- Upper half of a housing on the back of a hand, where one air hose branches to five.
- Datum: the middle of the distributor, a 7 mm rod, 54 mm long, along x; y points to the fingers. It lies in saddles of the lower half at x ±15.5 and must not lift.
- Lower half: an oval rim of 66 x 31 mm, 4.5 mm below the datum, centred at x -0.3, y 2.5 and turned 8° anticlockwise, seen from above. Screws of 2.2 mm come up at x ±15.5, y 7.5.
- 7 mm hoses leave forwards at x -23.25, -7.75, 7.75 and 23.25, veering 0, 6, 10 and 12° towards +x.
- Two leave backwards at x -7 and 1. Their barbs start 3.5 mm behind the datum and crest at 6.5 mm. A rib of the lower half, 5.2 mm behind the datum, holds both hoses from below in half-round seats of 6.6 mm.
- A rear hose may be tugged with 20 N.
- Sleeves brush over it. 30,000 a year.

The hoses are already on their barbs when the housing closes, so the cover has to drop over them. Its hose openings are notches, open at the seam and 8.8 mm wide, each turned to follow its hose. The two rear hoses share one of 16.8 mm. Open notches also let the mould's core form them without slides.

For the tug, a 1.2 mm rib comes down on the rear hoses 5.2 mm behind the datum, between the barb's root and its crest. Its half-round seats are cut to 6.6 mm, while the hose is swollen to about 7.4 mm there, so it is squeezed where the crest stops it from sliding off.

Two short ribs end 0.2 mm above the rod and keep it in its saddles. Bosses of 4.6 mm take the screws. The shell is injection moulded ABS, 1.5 mm thick and 10.5 mm high, with 1° of draft and a 2.8 mm top radius that sleeves slide over.

CAD program (CadQuery, mm):

```python
"""Manifold cover.

The origin is the middle of the oval, on the underside of the lower half, with x along the oval.
The brief's datum, the middle of the distributor (here the comb), lies at (0, -2.5, 10), turned 8° clockwise.
"""

import cadquery as cq

DRAFT = 1
FINE_DRAFT = 0.5
PLAY = 0.2  # a side, between mouldings
AXIS_H = 13
HOSE_D = 7
BARB_L = 6.5
CASE_L, CASE_W, CASE_H, CASE_SEAM, CASE_WALL = 66, 31, 16, 5.5, 1.5
CASE_TOP_R, CASE_TURN = 2.8, 8
CASE_FOOT_H = 3
PORT_Z, PORT_PITCH = AXIS_H - CASE_FOOT_H, 15.5
REAR_PORTS = {"supply": -7, "thumb": 1}
REAR_X = sum(REAR_PORTS.values()) / 2
COMB_D = 7
COMB_IN_CASE = cq.Location((0, -2.5, 0), (0, 0, 1), -CASE_TURN)  # the comb lies square to the hand
NOTCH_PLAY, NOTCH_TURNS = 0.9, {"little": 0, "ring": 6, "middle": 10, "index": 12}  # the cover's notches follow the hoses
CASE_SCREWS = [(x, 7.5) for x in (-PORT_PITCH, PORT_PITCH)]
SADDLE_T = 1.1
JAW_BORE, JAW_L, JAW_T, JAW_Y = 6.6, 20, 1.2, -5.2  # ribs of base and cover squeeze the rear hoses behind their barbs' crests
SMALL_BOSS_D = 4.6
SMALL_PILOT_D = 1.75
CEILING = CASE_H - CASE_WALL


def case_form(inset=0):
    """The cover as a solid; with an inset, the room inside it."""
    return (
        cq.Workplane("XY", origin=(0, 0, CASE_SEAM))
        .slot2D(CASE_L - 2 * inset, CASE_W - 2 * inset)
        .extrude(CASE_H - CASE_SEAM - inset, taper=DRAFT)
        .faces(">Z")
        .edges()
        .fillet(CASE_TOP_R - inset)
    )


def comb_plane(z):
    """A workplane square to the comb, at height z."""
    return cq.Workplane(cq.Plane(COMB_IN_CASE)).workplane(offset=z)


def hose_jaw():
    """A rib from the ceiling to the middle of the rear hoses."""
    bores = (
        cq.Workplane("XZ", origin=(0, JAW_Y, 0))
        .pushPoints([(x, PORT_Z) for x in REAR_PORTS.values()])
        .circle(JAW_BORE / 2)
        .extrude(JAW_T, both=True)
    )
    jaw = (
        cq.Workplane("XY", origin=(REAR_X, JAW_Y, CEILING))
        .rect(JAW_L, JAW_T)
        .extrude(PORT_Z - CEILING + 0.1, taper=FINE_DRAFT)
        .cut(bores)
    )
    return jaw.val().moved(COMB_IN_CASE)


SADDLES = [(x, 0) for x in (-PORT_PITCH, PORT_PITCH)]
NOTCHES = [
    (
        COMB_IN_CASE
        * cq.Location(((k - 1.5) * PORT_PITCH, COMB_D / 2 + BARB_L, 0), (0, 0, 1), -turn)
        * cq.Location((0, -BARB_L, 0)),
        HOSE_D + 2 * NOTCH_PLAY,
    )
    for k, turn in enumerate(NOTCH_TURNS.values())
] + [
    (
        COMB_IN_CASE * cq.Location((REAR_X, -COMB_D / 2, 0), (0, 0, 1), 180),
        REAR_PORTS["thumb"] - REAR_PORTS["supply"] + HOSE_D + 2 * NOTCH_PLAY,
    )
]

cover = case_form().cut(case_form(CASE_WALL))

low, top = CASE_SEAM - 1, PORT_Z + HOSE_D / 2 + 0.1
for place, width in NOTCHES:
    mouth = (
        cq.Sketch()
        .polygon([
            (-width / 2 - PLAY, low),
            (width / 2 + PLAY, low),
            (width / 2, top),
            (-width / 2, top),
            (-width / 2 - PLAY, low),
        ])
        .vertices(">Y")
        .fillet(HOSE_D / 2)
    )
    notch = cq.Workplane("XZ").placeSketch(mouth).extrude(-CASE_W)
    cover = cover.cut(notch.val().moved(place))

bosses = (
    comb_plane(CEILING)
    .pushPoints(CASE_SCREWS)
    .circle(SMALL_BOSS_D / 2)
    .extrude(CASE_SEAM - CEILING, taper=FINE_DRAFT)
)
pilots = (
    comb_plane(CASE_SEAM)
    .pushPoints(CASE_SCREWS)
    .circle(SMALL_PILOT_D / 2)
    .extrude(CEILING - CASE_SEAM - 1)
)
# ribs that keep the comb in its saddles
ribs = (
    comb_plane(CEILING)
    .pushPoints(SADDLES)
    .rect(SADDLE_T, COMB_D)
    .extrude(PORT_Z + COMB_D / 2 + PLAY - CEILING, taper=FINE_DRAFT)
)
cover = cover.union(bosses).cut(pilots).union(ribs).union(hose_jaw())

result = cover
```
